A spur gear is wanted for the drive of a robot's wrist. It takes torque from a motor pinion to a hollow shaft.

- Pinion: module 2, 36 teeth, 20° pressure angle, 16 mm wide, 85 mm from the shaft's centre.
- Shaft: 35 mm, with a key 10 mm wide that stands 3 mm proud.
- Along the shaft the gear has 18 mm, between a circlip and a spacer ring of 40 mm outside diameter. The pinion's teeth start level with the circlip's face.

The motor gives 32 N m at peak and reverses often. The gear turns at up to 2,100 rpm in grease, inside a closed case. Play in the mesh should be about 0.1 mm, since it shows up at the tool. Three hundred a year, one per robot.

The centre distance fixes the tooth count: 2 × 85/2 − 36 = 49 teeth. The teeth are 16 mm wide, like the pinion's. A 50 mm hub adds the last 2 mm, so the gear fills the 18 mm between circlip and spacer and can't drift.

Peak tooth force is 32/0.036 = 890 N, which is light for this width. Wear matters more, at π × 0.098 × 2,100/60 = 11 m/s with constant reversing. So the teeth are hard, in 42CrMo4.

The blank is turned from steel that is already tempered, broached for the key and finish-hobbed. Then only the skin is induction-hardened. That warps the gear less than a furnace quench of the whole piece, so the flanks can stay as hobbed. The bore is ground last, to run true on the shaft.

Each gear's teeth are thinned by 0.05 mm, which makes the 0.1 mm of play with a pinion cut the same way.

CAD program (build123d, mm):

```python
"""Bend gear."""

import math
from collections import namedtuple
from build123d import *

LEAD = 0.8  # lead-in chamfer of blind bores; this gear has none
GEAR_W = 16
Key = namedtuple("Key", "w h depth")  # DIN 6885, the low form on tubes; by shaft diameter
KEYS = {15: Key(5, 5, 3), 22: Key(6, 6, 3.5), 35: Key(10, 6, 3), 55: Key(10, 6, 3), 115: Key(10, 6, 3)}
Clip = namedtuple("Clip", "groove width t outer lug")  # DIN 471, the largest a spiral ring; by shaft diameter
CLIPS = {15: Clip(14.3, 1.1, 1, 19, 3.6), 35: Clip(33, 1.6, 1.5, 41, 5.6), 45: Clip(42.5, 1.85, 1.75, 52, 6.7),
         55: Clip(52, 2.15, 2, 63, 7.2), 115: Clip(111, 2.65, 2.5, 124, 0)}
Gear = namedtuple("Gear", "module teeth bore hub length start width")  # the teeth run from start, along the bore
BEND_GEAR = Gear(2, 49, 35, 50, 18, 0, GEAR_W)
BACKLASH = 0.05
UP, DOWN = (Align.CENTER, Align.CENTER, Align.MIN), (Align.CENTER, Align.CENTER, Align.MAX)
CUT = Mode.SUBTRACT
WAYS = {"+X": (1, 0, 0), "-X": (-1, 0, 0), "+Y": (0, 1, 0), "-Y": (0, -1, 0), "+Z": (0, 0, 1), "-Z": (0, 0, -1)}


def facing(way, x=0, y=0, z=0, turn=0):
    """The plane through a point that looks one way; its own x is the piece's x (y, if it looks along x), turned by an angle."""
    across = Vector(WAYS["+Y" if "X" in way else "+X"]).rotate(Axis((0, 0, 0), WAYS[way]), turn)
    return Plane((x, y, z), x_dir=across, z_dir=WAYS[way])


def polar(r, degrees):
    return r * math.cos(math.radians(degrees)), r * math.sin(math.radians(degrees))


def outline(points, at=Plane.XY):
    """A face with straight sides; a third number rounds that corner."""
    area = sum(a[0] * b[1] - b[0] * a[1] for a, b in zip(points, [*points[1:], points[0]]))
    face = Face(Wire.make_polygon([p[:2] for p in (points if area > 0 else points[::-1])]))
    for x, y, r in (p for p in points if len(p) > 2):
        face = face.fillet_2d(r, [face.vertices().sort_by_distance((x, y, 0))[0]])
    return at * face


def turned(profile, at=Plane.XY, mode=Mode.ADD):
    """Revolves a profile of (radius, height) about the plane's normal."""
    return revolve(at * outline(profile, Plane.XZ), Axis(at.origin, at.z_dir), mode=mode)


def drum(at, d, height, mode=Mode.ADD):
    """A cylinder that stands on the plane, or hangs under it if the height is negative."""
    with Locations(at):
        Cylinder(d / 2, abs(height), align=UP if height > 0 else DOWN, mode=mode)


def stepped(start, steps, inside=False, lead=0.5):
    """Profile of a shaft or bore from its steps (diameter, where it ends), with a chamfer at both ends.
    A third number is a lead-in for a seal, at that step's end."""
    points, z = [], start
    for d, end, *ramp in steps:
        points += [(d / 2, z), *([(d / 2, end - ramp[0]), (d / 2 - ramp[0] / 2, end)] if ramp else [(d / 2, end)])]
        z = end
    (r0, z0), (r1, z1), back = points[0], points[-1], lead if inside else -lead
    return [(r0 + back, z0), (r0, z0 + lead), *points[1:-1], (r1, z1 - lead), (r1 + back, z1)]


Round = namedtuple("Round", "outside inside clips keys recesses rings pockets fillets", defaults=[()] * 7)


def key_seat(d, middle, length):
    with BuildSketch(facing("+X", d / 2 - KEYS[d].depth, 0, middle)) as slot:
        SlotOverall(length, KEYS[d].w, rotation=90)
    extrude(slot.sketch, KEYS[d].h, mode=CUT)


def keyway_top(d):
    return d / 2 - KEYS[d].depth + KEYS[d].h + 0.2


def keyway(d, start, end):
    with Locations((keyway_top(d) / 2, 0, start)):
        Box(keyway_top(d), KEYS[d].w, end - start, align=UP, mode=CUT)


def groove(root, d, start, width):
    turned([(root / 2, start), (d / 2 + 1, start), (d / 2 + 1, start + width), (root / 2, start + width)], mode=CUT)


CORD_DEPTH = 1.6
CORD_GROOVE = 2.8


def ring_groove(d, middle):
    groove(d - 2 * CORD_DEPTH, d, middle - CORD_GROOVE / 2, CORD_GROOVE)


def clip_grooves(shape):
    """Root, shaft, start and width of each circlip's groove; its play lies toward the shaft's end."""
    middle = (shape.outside[0][1] + shape.outside[-1][1]) / 2
    return [(CLIPS[d].groove, d, z - (CLIPS[d].width - CLIPS[d].t) * (z < middle), CLIPS[d].width) for d, z in shape.clips]


def pocket_wall(d, mouth, floor):
    return [(d / 2 + LEAD, mouth), (d / 2, mouth + math.copysign(LEAD, floor - mouth)), (d / 2, floor)]


def lathe_body(shape):
    inside = shape.inside or [(0, shape.outside[0][1]), (0, shape.outside[-1][1])]
    radii = {(d / 2, z): [r] for d, z, r in shape.fillets}
    turned([*((*p, *radii.get(p, ())) for p in shape.outside), *inside[::-1]])
    for sizes in clip_grooves(shape):
        groove(*sizes)
    for root, _, z, width in shape.recesses:
        drum(Plane.XY.offset(z), root, width, CUT)
    for key in shape.keys:
        key_seat(*key)
    for ring in shape.rings:
        ring_groove(*ring)
    for d, mouth, floor in shape.pockets:
        turned([(0, mouth), *pocket_wall(d, mouth, floor), (0, floor)], mode=CUT)


def gap_flank(module, teeth, backlash):
    """One side of the gap between two 20 degree involute teeth, as (radius, angle) from root to tip."""
    pitch, pressure = module * teeth / 2, math.radians(20)
    base, root = pitch * math.cos(pressure), pitch - 1.25 * module
    first, last = max(base + 0.02, pitch - 0.8 * module), pitch + 1.1 * module
    flank = [(root, 0.24 * module / root), (root + 0.1 * module, (0.38 * module + backlash / 2) / root)]
    for r in (first + (last - first) * k / 4 for k in range(5)):
        roll = math.acos(base / r)
        flank.append((r, (math.pi * module / 2 + backlash) / 2 / pitch + math.tan(roll) - roll - math.tan(pressure) + pressure))
    return [(r, math.degrees(a)) for r, a in flank]


def gear_blank(gear):
    tip, end = gear.module * (gear.teeth + 2), gear.start + gear.width
    steps = [(gear.hub, gear.start)] * (gear.start > 0) + [(tip, end)] + [(gear.hub, gear.length)] * (gear.length > end)
    return Round(stepped(0, steps), stepped(0, [(gear.bore, gear.length)], inside=True))


gear = BEND_GEAR

flank = gap_flank(gear.module, gear.teeth, BACKLASH)
with BuildPart() as wheel:
    lathe_body(gear_blank(gear))
    keyway(gear.bore, 0, gear.length)
    with BuildSketch(Plane.XY.offset(gear.start)):
        with BuildLine():
            sides = [Spline([polar(r, side * a) for r, a in flank]) for side in (1, -1)]
            for end in (0, 1):
                Line(sides[0] @ end, sides[1] @ end)
        make_face()
    gap = extrude(amount=gear.width, dir=(0, 0, 1), mode=Mode.PRIVATE)
    with PolarLocations(0, gear.teeth):
        add(gap, mode=CUT)

result = wheel.part
```
